Inside a hand-held pipette, a thumb button throws off the tips by pushing a foot 10 mm downwards, and this part joins the two. Measured up from the floor of the foot's socket, the socket has a 3.08 mm bore over 7 mm, with an M2 set screw entering from the side at 4.5 mm; two fixed guides with 3.24 mm holes lie at 14 to 16 mm and 65 to 67 mm when the button is up; and the plastic button has a 2.97 mm blind bore from 89.5 to 96 mm. The thumb presses with up to 45 N, which the foot passes on about 4.5 mm to one side; button and part go in together from above, the foot comes off for service and must return to the same height, everything is wiped with 70% ethanol, and 8,000 a year are needed.

Drawn 304 bar of 3 mm already has the diameter that the guides need, with 0.24 mm of play, and it stands ethanol. It is cut to 96 mm, so that its lower end pushes directly on the socket's floor and the set screw doesn't carry the thumb's force.

The screw enters a groove 2 mm wide and 2.4 mm in diameter, 3.5 to 5.5 mm from the lower end. That fixes the foot's height, and a round groove accepts the screw however the rod is turned. The offset load bends the rod with 45 × 4.5 = 203 N·mm. Even if the groove took all of it, the stress would be 203 / (π × 2.4³ / 32) = 150 MPa, which soft 304 stands.

Only the top 6 mm is knurled, to grip the button. The knurl starts at 90 mm, and at full stroke the upper guide reaches 77 mm, so no knurl runs in a guide. Both ends have 0.3 mm chamfers to find the holes.

The part in CadQuery (millimetres):

```python
"""Ejector rod. Knurled at the top for the button; the plain end passes the two guides and has a groove for the foot's set screw.

The rod stands on z = 0, the floor of the foot's socket. EJECTOR_Z0 and FOOT_SET_Z are heights from the handle's lower face, 2 mm above that floor."""

import cadquery as cq

SET_D = 2
EJECTOR_D = 3
EJECTOR_Z0 = -2
EJECTOR_L = 96
FOOT_SET_Z = 2.5
EJECTOR_GROOVE_D = 2.4

groove = (
    cq.Workplane("XY", origin=(0, 0, FOOT_SET_Z - EJECTOR_Z0 - SET_D / 2))
    .circle((EJECTOR_D + 1) / 2)
    .circle(EJECTOR_GROOVE_D / 2)
    .extrude(SET_D)
)

result = (
    cq.Workplane("XY")
    .circle(EJECTOR_D / 2)
    .extrude(EJECTOR_L)
    .edges("%CIRCLE")
    .chamfer(0.3)
    .cut(groove)
)
```
